In a two-station press for blotting stacks, a plastic pan needs a stiff backing that also ties latches, hinges and chassis together. Datum: middle of the device, y rearward, heights from the pan's underside.

- Each station, centred at x ±72.5, presses down with up to 140 N.
- Latch blocks pull upward on M4 screws from above at x 0 and ±134.75, y -11 and 125.
- Hinge posts take M4 screws from below at x ±35.5 and ±109.5, y 194.5 and 209.5. An open lid brings 15 N m.
- The chassis panel's inner face is at y 213.5, with M3 screws from behind at x ±55 and ±85, 16.5 mm down. The panel's top edge is 7.5 mm down, and the bed may pass over it.
- Pan bosses, up to 7.5 mm, pass at (±130, 10), (±130, 165), (-100, 170), (45, 170), (±31.5, 30), (±31.5, 140), (±113.5, 30) and (±113.5, 140); 11 mm wire bushes at (-124.5, 202) and (20.5, 202).
- Magnetic sensors at (-8.5, 38.5) and (136.5, 38.5) need 15 mm free of steel.
- 3,000 a year.

Stiffness under the stacks comes first, so the bed is one sheet of 2.5 mm steel right across both stations. Taking 140 N at mid-span between latch blocks, it sags 140 x 135³ / (48 x 205,000 x 270 x 2.5³/12) = 0.1 mm. A 1.5 mm sheet would sag 4.6 times as much.

The same thickness gives the six M4 latch threads about 3.5 turns, so they need no nuts. The hinge screws pass through 4.5 mm holes and clamp the pan between post and bed.

At the rear, two flanges 52 mm wide fold down against the chassis panel and carry four M3 threads. Slots 2.5 mm wide beside each flange free the bend from the rest of the sheet.

Holes of 8.5 mm clear the pan's bosses, and 12 mm ones the wire bushes. Windows 30 mm square keep steel away from the sensors; the right one runs out at the edge.

I laser-cut and fold it, because 3,000 a year don't repay press tools. Zinc protects it under a wet pan.

CAD program (CadQuery, mm):

```python
"""Bed. The lower platen: it backs the pan's floor, and ties latch blocks, hinge posts and chassis together.

Z is measured up from the bench here; the pan's underside is at Z 102.5.
"""

import cadquery as cq

SIDES = (-1, 1)
WALL = 2.5
BOSS_D = 7.5
M4_CLEAR = 4.5
PAN_Z = 105
STATION_X, STATION_Y = 72.5, 57
STATIONS = (-STATION_X, STATION_X)
PILLARS = {(s * 130, y): top for s in SIDES for y, top in ((-180, 48), (-62, 88), (10, 88), (165, 88))}  # place: height
HINGE_Y = 202
POST_X = 33
POST_SCREWS = [(4, s * 7.5) for s in SIDES]
HINGE_SCREWS = [(station + s * (POST_X + x), HINGE_Y + y) for station in STATIONS for s in SIDES for x, y in POST_SCREWS]
WIRE_X = -52
BUSH_D = 11
BAY_W = 105
SIDE_BLOCK_W = 19.5
BLOCK_SCREW_Y = 68
BLOCK_X = [s * (STATION_X + (BAY_W + SIDE_BLOCK_W) / 2) for s in (-1, 0, 1)]
BLOCK_SCREWS = [(x, STATION_Y + s * BLOCK_SCREW_Y) for x in BLOCK_X for s in SIDES]
CHASSIS_Y = (-120, 215)
CHASSIS_T = 1.5
BED_W, BED_Y, BED_T, BED_TAB, BED_LOW = 284, (-54, CHASSIS_Y[1] - CHASSIS_T), 2.5, 52, 79
BED_Z = PAN_Z - WALL - BED_T
HALL_AT, HALL_WINDOW = (64, 38.5), 30
BUSHES = [(station + WIRE_X, HINGE_Y) for station in STATIONS]
REAR_SCREWS = [(s * x, 86) for s in SIDES for x in (55, 85)]
POWER_Y = 85
POWER_HOLES = [(s * 41, t * 55) for s in SIDES for t in SIDES]
POWER_SCREWS = [(x, POWER_Y + y) for x, y in POWER_HOLES]
CLIP_REACH = 10.5
DECK_CLIP = (-38, 170)
DECK_CLIP_SCREWS = [(station + DECK_CLIP[0] + CLIP_REACH, DECK_CLIP[1]) for station in STATIONS]


def in_stations(places):
    return [(station + x, y) for station in STATIONS for x, y in places]


(front, back), t, top = BED_Y, BED_T, BED_Z + BED_T
holes = {
    M4_CLEAR: HINGE_SCREWS,
    BUSH_D + 1: BUSHES,
    BOSS_D + 1: [*PILLARS, *DECK_CLIP_SCREWS, *in_stations(POWER_SCREWS)],
    4: BLOCK_SCREWS,
}

bed = (
    cq.Workplane("XY", origin=(0, 0, BED_Z))
    .moveTo(0, (front + back + 2) / 2)
    .rect(BED_W, back + 2 - front)
    .extrude(t)
    .edges("|Z")
    .fillet(t)
    .pushPoints(in_stations([(0, back)]))
    .rect(BED_TAB + 2 * t, 4 * t + 2)
    .cutBlind(t)
    .pushPoints(in_stations([HALL_AT]))
    .rect(HALL_WINDOW, HALL_WINDOW)  # keeps the steel away from the latch sensor
    .cutBlind(t)
)
for d, places in holes.items():
    bed = bed.pushPoints(places).circle(d / 2).cutBlind(t)

for x in STATIONS:
    tab = (
        cq.Workplane("YZ", origin=(x, 0, 0))
        .moveTo(back - 3 * t, top)
        .lineTo(back - 2 * t, top)
        .tangentArcPoint((back, top - 2 * t), relative=False)
        .lineTo(back, BED_LOW)
        .lineTo(back - t, BED_LOW)
        .lineTo(back - t, BED_Z - t)
        .tangentArcPoint((back - 2 * t, BED_Z), relative=False)
        .lineTo(back - 3 * t, BED_Z)
        .close()
        .extrude(BED_TAB / 2, both=True)
    )
    bed = bed.union(tab)

rear_holes = cq.Workplane("XZ", origin=(0, back, 0)).pushPoints(REAR_SCREWS).circle(3 / 2).extrude(t)
result = bed.cut(rear_holes)
```
